- Carries a lifting carriage on the nut of an upright screw. The carriage must only rest on the nut, which can drop away by 70 mm.
- Datum: the screw's axis, at the top face of the nut's flange.
- Nut: body 28 mm across, reaching 26 mm up; flange 48 mm across, with four 6.6 mm holes on a 38 mm circle, at 45 degrees to the fore-and-aft line. Shoulder screws with M5 ends guide it.
- Carriage plate: 10 mm thick, its rear face 110 mm ahead of the axis. Countersunk M6 holes lie 16 mm to each side, 8 and 32 mm up.
- A flat switch under the block watches the flange's front edge. Its M3 screw is 45.2 mm ahead of the axis.
- Load: 1.7 kN upward at the nut, standing still.
- Room: 34 mm to each side, 30 mm behind the axis.
- Quantity: one a year.

The load acts 110 mm behind the plate, so this is a short, stout cantilever. A solid 6061-T6 bar, 50 mm wide, 40 mm high and 135 mm long, does it: 1,700 N x 110 mm is 187 N m, or 14 MPa at the foot. A welded bracket would be lighter, but would need machining after welding to keep the bore square to its seat.

The bar is sawn, then faced at the foot, bored and tapped on the mill. The bore is 28.1 mm, so the nut's body slides out freely, and a 0.5 mm chamfer leads it back in. Four M5 threads, 12 mm deep, hold the shoulder screws.

The foot has four M6 threads, 32 x 24 mm apart and 18 mm deep. The lower pair resists most of the tilting, about 2.8 kN a screw. An M3 thread in the underside takes the switch.

CAD program (build123d, mm):

```python
"""Nut block, drawn upside down: the origin is the brief's datum, but z points down and y to the rear, so the face at z = 0 is the underside, which rests on the nut's flange."""

import math
from build123d import *

RIGHT, LEFT, REAR, FRONT, UP, DOWN = (Vector(v) for v in [(1, 0, 0), (-1, 0, 0), (0, 1, 0), (0, -1, 0), (0, 0, 1), (0, 0, -1)])
UNDER = (Align.CENTER, Align.CENTER, Align.MAX)
SIDES = (-1, 1)
DEPTH = 60
BOWL_Y = -90
PLATE_T = 10
PLATE_Y = BOWL_Y + PLATE_T
SCREW_Y = DEPTH / 2
NUT_D = 28
NUT_FLANGE_D = 48
NUT_CIRCLE = 38
FEELER_Y = SCREW_Y - NUT_FLANGE_D / 2 - 1.2
NUT_BLOCK_W = 50
NUT_BLOCK_H = 40
NUT_BLOCK_HOLES = (32, 24)
NUT_BLOCK_THREAD = 18
NUT_BLOCK_L = SCREW_Y - PLATE_Y + NUT_BLOCK_W / 2
SWITCH_L = 28
SWITCH_HOLE = 6
PITCH = {3: 0.5, 4: 0.7, 5: 0.8, 6: 1, 8: 1.25}


def at(x, y, z, up=UP, along=None):
    """A place whose own z points along up, and whose own x along along."""
    return Location(Plane((x, y, z), x_dir=along or (REAR if abs(up.X) > 0.9 else RIGHT), z_dir=up))


def grid(pitches, x=0, y=0):
    return [(x + a * pitches[0] / 2, y + b * pitches[1] / 2) for a in SIDES for b in SIDES]


def ring(diameter, count, first=0):
    return [(diameter / 2 * math.cos(a), diameter / 2 * math.sin(a)) for a in (math.radians(first + 360 * k / count) for k in range(count))]


def bore(d, depth):
    Cylinder(d / 2, depth, align=UNDER, mode=Mode.SUBTRACT)


def tapped(d, depth):
    """A blind thread, drilled three pitches deeper."""
    bore(d, depth)
    bore(d - PITCH[d], depth + 3 * PITCH[d])


with BuildPart() as block:
    with Locations((0, NUT_BLOCK_W / 2, 0)):
        Box(NUT_BLOCK_W, NUT_BLOCK_L, NUT_BLOCK_H, align=(Align.CENTER, Align.MAX, Align.MAX))
    bore(NUT_D + 0.1, NUT_BLOCK_H)
    chamfer(block.edges().filter_by(GeomType.CIRCLE).sort_by(Axis.Z)[-1], 0.5)
    with Locations(*ring(NUT_CIRCLE, 4, 45)):
        tapped(5, 12)
    with Locations((0, FEELER_Y - SCREW_Y - SWITCH_L / 2 - SWITCH_HOLE)):
        tapped(3, 9)
    with Locations(*[at(x, PLATE_Y - SCREW_Y, z, FRONT) for x, z in grid(NUT_BLOCK_HOLES, 0, -NUT_BLOCK_H / 2)]):
        tapped(6, NUT_BLOCK_THREAD)

result = block.part
```
